- Joins a drum's dip tube to a suction hose, shuts when lifted off, and fits only its own chemical's drum.
- Datum: the axis, at the top face of the drum's insert; heights in mm.
- Insert: bore 48, floor at −32 with air holes. The dip tube, 16 across, ends at −10.
- Two key pins, 6 across and 17 long with M4 studs 10 long, enter the insert at radius 29, at 90° and 225°.
- Coupling nut: M72 × 3, 68.7 inside the thread; its 52.4 bore starts at +11. It presses down with about 200 N.
- Cap: flange at +64, thread M28 × 1.5, then a 23.8 spigot with O-ring down to +42. Its breather, at radius 18, may stop at any angle.
- Poppet: 16 across with a 20 head. It seals at +4; the tube lifts it 8 against 30 N.
- Acids, peroxide, ammonia, 60 °C, 6 L/min; no metal or grease in the liquid.
- 20 a year.

The head must pass liquid, let air back into the drum, and refuse a wrong insert. The liquid touches it, so it is PFA, turned from rod.

A 68 mm collar slips through the nut's thread and rests on the insert. Above it the neck is 52, which leaves the nut a shoulder 7.8 wide: 200 N on 1475 mm² is 0.14 MPa. The collar, 11 thick, also takes the key pins' threads.

The 47.8 spigot carries two O-rings. Inside, a 16.2 bore opens to 24 at +4, and that step is the poppet's seat. A third O-ring is centred at −23, 5 below the end of the shut poppet, so the tube is sealed before it lifts the poppet.

Air comes down a 4.2 hole at radius 18, at about 7 m/s for 6 L/min. A recess 41 across under the cap joins it to the breather at any angle. The spigot stops 4 above the insert's floor, so that the air reaches the drum's holes.

The part in build123d (millimetres):

```python
"""Head body. z = 0 lies 26 below the top face of the drum's insert, so z is the brief's height plus 26."""

import math
from build123d import *

M4 = (4, 0.7)
M28_FINE = (28, 1.5)
WALL = 12
GROOVE_W, GROOVE_GAP, LEAD_IN = 2.65, 1.65, 1.5  # for O-rings of 2 mm cord
DIP_D = 16
DIP_SEAT = 16.2
INSERT_H = 26
INSERT_BORE = 48
HEAD_D = 68
HEAD_COLLAR = 37
HEAD_NECK = 52
HEAD_SEAT = 30
HEAD_TOP = 90
HEAD_BORE = 24
HEAD_TIP, HEAD_RINGS, NIPPLE_RING = -2, (6, 18), 3
CAP_THREAD = 11
VENT_RECESS = (41, 2)  # under the cap, so that the vent meets the breather at any angle
VENT_D, VENT_R, KEY_R, KEY_CODES = 4.2, 18, 29, [(90, 225), (90, 190)]  # each chemical has its own angles of the key pins
UP, DOWN = (Align.CENTER, Align.CENTER, Align.MIN), (Align.CENTER, Align.CENTER, Align.MAX)


def under(x, y, z):
    """A place whose z axis is turned over."""
    return Pos(x, y, z) * Rot(0, 180, 0)


def polar(radius, angle):
    return radius * math.cos(math.radians(angle)), radius * math.sin(math.radians(angle))


def drill(face, places, d, depth=WALL):
    with Locations(*[face * Pos(*place) for place in places]):
        Cylinder(d / 2, depth, align=DOWN, mode=Mode.SUBTRACT)


def core(thread):
    """The stock drill for a thread's core hole."""
    d = thread[0] - thread[1]
    return round(d, 1) if d < 13 else round(2 * d) / 2


def tap(face, places, thread, depth):
    """Blind threads, with the core hole two pitches deeper or a little more."""
    drill(face, places, thread[0], depth)
    drill(face, places, core(thread), depth + math.ceil(2 * thread[1]))


def turned(outline, at=Location(), mode=Mode.ADD):
    """A closed outline of (diameter, z), revolved about the z axis of at."""
    with BuildSketch(at * Plane.XZ.location) as section:
        with BuildLine():
            Polyline(*[(d / 2, z) for d, z in outline], close=True)
        make_face()
    revolve(section.sketch, Axis(at), mode=mode)


def barrel(d, z0, z1, at=Location(), mode=Mode.ADD):
    with Locations(at * Pos(0, 0, z0)):
        Cylinder(d / 2, z1 - z0, align=UP, mode=mode)


def bore(d, z0, z1, at=Location()):
    barrel(d, z0, z1, at, Mode.SUBTRACT)


def groove(d0, d1, z, width, at=Location()):
    turned([(d0, z - width / 2), (d1, z - width / 2), (d1, z + width / 2), (d0, z + width / 2)], at, Mode.SUBTRACT)


def lead_in(d, depth, at):
    """A cone of 30 degrees at the mouth of a bore that a seal is pushed into. The mouth looks along the z axis of at."""
    turned([(0, 0), (d + 2 * depth * math.tan(math.radians(30)), 0), (d, -depth), (0, -depth)], at, Mode.SUBTRACT)


code = KEY_CODES[0]

spigot = INSERT_BORE - 0.2
with BuildPart() as part:
    turned([(0, HEAD_TIP), (spigot - 2, HEAD_TIP), (spigot, 0), (spigot, INSERT_H), (HEAD_D, INSERT_H), (HEAD_D, HEAD_COLLAR),
            (HEAD_NECK, HEAD_COLLAR), (HEAD_NECK, HEAD_TOP), (0, HEAD_TOP)])
    for z in HEAD_RINGS:
        groove(INSERT_BORE - 2 * GROOVE_GAP, INSERT_BORE, z, GROOVE_W)
    bore(DIP_SEAT, HEAD_TIP, HEAD_SEAT)
    lead_in(DIP_SEAT, LEAD_IN, under(0, 0, HEAD_TIP))
    bore(HEAD_BORE, HEAD_SEAT, HEAD_TOP)
    bore(VENT_RECESS[0], HEAD_TOP - VENT_RECESS[1], HEAD_TOP)
    tap(Pos(0, 0, HEAD_TOP), [(0, 0)], M28_FINE, CAP_THREAD + 1)
    turned([(0, 0), (core(M28_FINE), 0), (HEAD_BORE, -2), (0, -2)], Pos(0, 0, HEAD_TOP - CAP_THREAD - 4), Mode.SUBTRACT)  # leads the cap's O-ring in
    groove(DIP_D, DIP_D + 2 * GROOVE_GAP, NIPPLE_RING, GROOVE_W)
    bore(VENT_D, HEAD_TIP, HEAD_TOP, Pos(VENT_R, 0))
    drill(under(0, 0, INSERT_H), [polar(KEY_R, 180 - a) for a in code], M4[0], HEAD_COLLAR - INSERT_H)

result = part.part
```
